A robot's turret turns 180° each way. We need the loose piece that ends an overrun 3° past either end, yet lets the turret use its full turn.

Datum: the pivot's axis on the pedestal's deck, x toward the turret's axis, which is 440 mm away.
- Pivot: fixed pin, 64 mm across, 60.5 high, with an M20 screw and a 72 mm washer on top.
- Two fixed posts, 64 across and 60.5 high, at x 48.3, y ±90.2.
- The turret's dog: a 64 mm pin on a circle of 290 mm radius about the turret's axis, from 24.5 to 85 mm above the deck.
- A round gear case, which turns with the turret, starts 220 mm from the pivot.

In normal turning the dog only pushes the piece from one post to the other. In an overrun it must take up about 9 kJ once, without breaking, and is then replaced. Dusty hall. 500 a year.

Nine kilojoules in so small a space calls for a piece that bends, so I use soft S355 plate and not a hard steel. It is flame-cut, then bored. Rolled 60 mm plate can come over 1 mm too thick and would jam under the washer, so the hub's top is faced to 60 at most, in the same holding as the bore.

The arm is 50 mm wide. At that width it lies on a post at 28°, and the dog stops 3° past the half turn. It is 60 thick, which leaves 0.5 under the washer to swing freely, and the dog overlaps its upper 35.5 mm.

Fully yielded, and hardening from 335 toward 470 MPa, the section holds 60 × 50² / 4 × 400 MPa = 15 kN m. Bent 37° round the post, that takes up 9.7 kJ. The margin is small and needs a test. So does the bend itself: round a post of 32 mm radius, the arm's far edge stretches by 25 / (32 + 25) = 44%, twice the 21% that S355 must reach in a tensile test. A flame-cut skin is hard and could start a crack there, so the arm's edges are cut 2 mm full and milled to the 50 mm width.

The tip is 212 mm from the pivot, 8 short of the gear case. The dog bears about 140 mm out, so the arm can bend well before it slips off. The hub is 112 across round a 64.2 bore, and runs into the arm with 20 mm hollows, so the bend forms at the post.

The model, in build123d:

```python
"""Stop pawl."""

import math
from collections import namedtuple
from build123d import *

ORIGIN = (0, 0)
STOCK, SKIM = 4, 2  # on cast faces that are milled; that are spot-faced
PITCH = {3: 0.5, 4: 0.7, 5: 0.8, 6: 1, 8: 1.25, 10: 1.5, 12: 1.75, 16: 2, 20: 2.5, 24: 3}
CLEAR = {3: 3.4, 4: 4.5, 5: 5.5, 6: 6.6, 8: 9, 10: 11, 12: 13.5, 16: 17.5, 20: 22}
SINK = {CLEAR[d]: round(2.24 * d, 2) for d in (5, 8)}  # ISO 10642
POINT = 118  # degrees, the angle of a drill's point


def polar(r, angle, about=(0, 0)):
    return about[0] + r * math.cos(math.radians(angle)), about[1] + r * math.sin(math.radians(angle))


def level(at, z, way=1):
    """The face at z, looking up (1) or down (-1)."""
    return Plane((at[0], at[1], z), (1, 0, 0), (0, 0, way))


def joined(arcs, close=True):
    """A wire of arcs (start, middle, end) or corners (one point), with straights between them."""
    edges = []
    for k, arc in enumerate(arcs):
        if len(arc) == 3:
            edges.append(Edge.make_three_point_arc(*arc))
        following = arcs[(k + 1) % len(arcs)][0]
        if (close or k + 1 < len(arcs)) and (following - arc[-1]).length > 1e-6:
            edges.append(Edge.make_line(arc[-1], following))
    return Wire(edges)


def path(corners, close=False):
    """A line through corners (x, y) or (x, y, radius)."""
    arcs = []
    for k, corner in enumerate(corners):
        here = Vector(corner[:2])
        if len(corner) < 3 or not corner[2]:
            arcs.append([here])
            continue
        a, b = ((Vector(corners[n % len(corners)][:2]) - here).normalized() for n in (k - 1, k + 1))
        half, r = math.acos(a.dot(b)) / 2, corner[2]
        arcs.append([here + a * (r / math.tan(half)), here + (a + b).normalized() * (r / math.sin(half) - r), here + b * (r / math.tan(half))])
    return joined(arcs, close)


def facing_up(wire):
    face = Face(wire)
    return face if face.normal_at().Z > 0 else -face


def outline(corners):
    return facing_up(path(corners, close=True))


def belt(circles):
    """The outline that wraps circles (x, y, r) anticlockwise; a negative radius is a hollow."""
    leave = []
    for (x0, y0, r0), (x1, y1, r1) in zip(circles, circles[1:] + circles[:1]):
        leave.append(math.degrees(math.atan2(y1 - y0, x1 - x0) - math.acos((r0 - r1) / math.hypot(x1 - x0, y1 - y0))))
    arcs = []
    for k, (x, y, r) in enumerate(circles):
        turn = (leave[k] - leave[k - 1]) % 360 - (360 if r < 0 else 0)
        arcs.append([Vector(polar(r, leave[k - 1] + turn * f, (x, y))) for f in (0, 0.5, 1)])
    return facing_up(joined(arcs))


def prism(face, plane, start, end):
    """An outline on a plane, from start to end along its normal."""
    with BuildPart() as form:
        extrude(plane.offset(start) * face, end - start, dir=plane.z_dir)
    return form.part


def turned(profile):
    """A profile (radius, z) revolved about z."""
    with BuildPart() as form:
        revolve(Plane.XZ * outline(profile), Axis.Z)
    return form.part


def oval(at, length, width):
    """A slot along x."""
    reach = (length - width) / 2
    return belt([(at[0] - reach, at[1], width / 2), (at[0] + reach, at[1], width / 2)])


class Facing(namedtuple("Facing", "plane d inner stock", defaults=(0, STOCK))):
    """A round face, cleared to its diameter."""

    def cutters(self):
        return [Solid.make_cylinder(self.d / 2, self.stock + 1, self.plane)]


class Spots(namedtuple("Spots", "holes d stock", defaults=(SKIM,))):
    """A spot face for a washer round each of these holes."""

    def cutters(self):
        return [at * Solid.make_cylinder(self.d / 2, self.stock + 1) for at in self.holes.places()]


class Bore(namedtuple("Bore", "plane d depth cored lead fit above", defaults=(0, 1, "H7", 0))):
    """A seat with a lead-in chamfer, opened from a cored hole. above: how high the metal beside it stands."""

    def cutters(self):
        r = self.d / 2
        mouth = [(r, -self.lead), (r + self.lead, 0)] if self.lead else [(r, 0)]
        return [self.plane.location * turned([(0, -self.depth), (r, -self.depth), *mouth, (0, 0)])]


class Dish(namedtuple("Dish", "plane d sunk", defaults=(0,))):
    """A conical seat with a drill point's angle, d across at its rim. sunk: how far the rim lies under the face."""

    def depth(self, d=0):
        return (self.d - d) / 2 / math.tan(math.radians(POINT / 2))

    def cutters(self):
        return [self.plane.location * turned([(0, -self.depth() - self.sunk), (self.d / 2, -self.sunk), (self.d / 2, STOCK), (0, STOCK)])]


class Rebate(namedtuple("Rebate", "plane d outer depth")):
    """A ring that is cut away to leave a pilot of diameter d."""

    def cutters(self):
        r = self.d / 2
        return [self.plane.location * turned([(r, -self.depth), (self.outer / 2, -self.depth), (self.outer / 2, 0), (r - 1, 0), (r, -1)])]


class Holes(namedtuple("Holes", "plane points d depth kind sunk above fine", defaults=("drill", None, 0, None))):
    """Drilled, "sink" (countersunk), "ream", "tap" (blind) or "tap through" holes. sunk: diameter and depth of a counterbore; above: the metal over the face; fine: a fine pitch."""

    def pitch(self):
        return self.fine or PITCH[self.d]

    def tap_drill(self):
        return round(self.d - self.pitch() + 0.001, 1)

    def places(self, lift=0):
        return [self.plane.location * Pos(x, y, lift) for x, y in self.points]

    def cutters(self):
        steps = [(self.sunk[0] / 2, self.sunk[1])] if self.sunk else []
        steps.append((self.d / 2, self.depth))
        if self.kind == "tap":
            steps.append((self.tap_drill() / 2, self.depth + 3 * self.pitch()))
        profile = [(0, self.above)]
        for r, depth in steps:
            profile += [(r, profile[-1][1]), (r, -depth)]
        if self.kind == "sink":
            profile[1:2] = [(SINK[self.d] / 2, 0), (self.d / 2, (self.d - SINK[self.d]) / 2)]
        hole = turned([*profile, (0, profile[-1][1])])
        return [at * hole for at in self.places()]


class Slot(namedtuple("Slot", "plane length width depth")):
    """A slot with round ends, along the plane's x."""

    def cutters(self):
        return [prism(oval(ORIGIN, self.length, self.width), self.plane, -self.depth, 1)]


def machine(features):
    """Cuts the features into the part that is being built: faces, then bores, then holes."""
    for kind in (Facing, Spots, Rebate, Bore, Dish, Slot, Holes):
        cutters = [c for f in features if isinstance(f, kind) for c in f.cutters()]
        if cutters:
            add(cutters, mode=Mode.SUBTRACT)


def flat_piece(face, thickness, features=()):
    with BuildPart() as piece:
        extrude(face, thickness, dir=(0, 0, 1))
        machine(features)
    return piece.part


PAWL_REACH = 187
PAWL_W = 50
PAWL_T = 60
DOG_D = 64
PAWL_BORE = Bore(level(ORIGIN, PAWL_T), DOG_D + 0.2, PAWL_T)


def pawl_blank():
    a, neck = PAWL_W / 2, 20
    return flat_piece(belt([(0, 0, 56), (64, -a - neck, -neck), (PAWL_REACH, 0, a), (64, a + neck, -neck)]), PAWL_T)


with BuildPart() as pawl:
    add(pawl_blank())
    machine([PAWL_BORE])

result = pawl.part
```
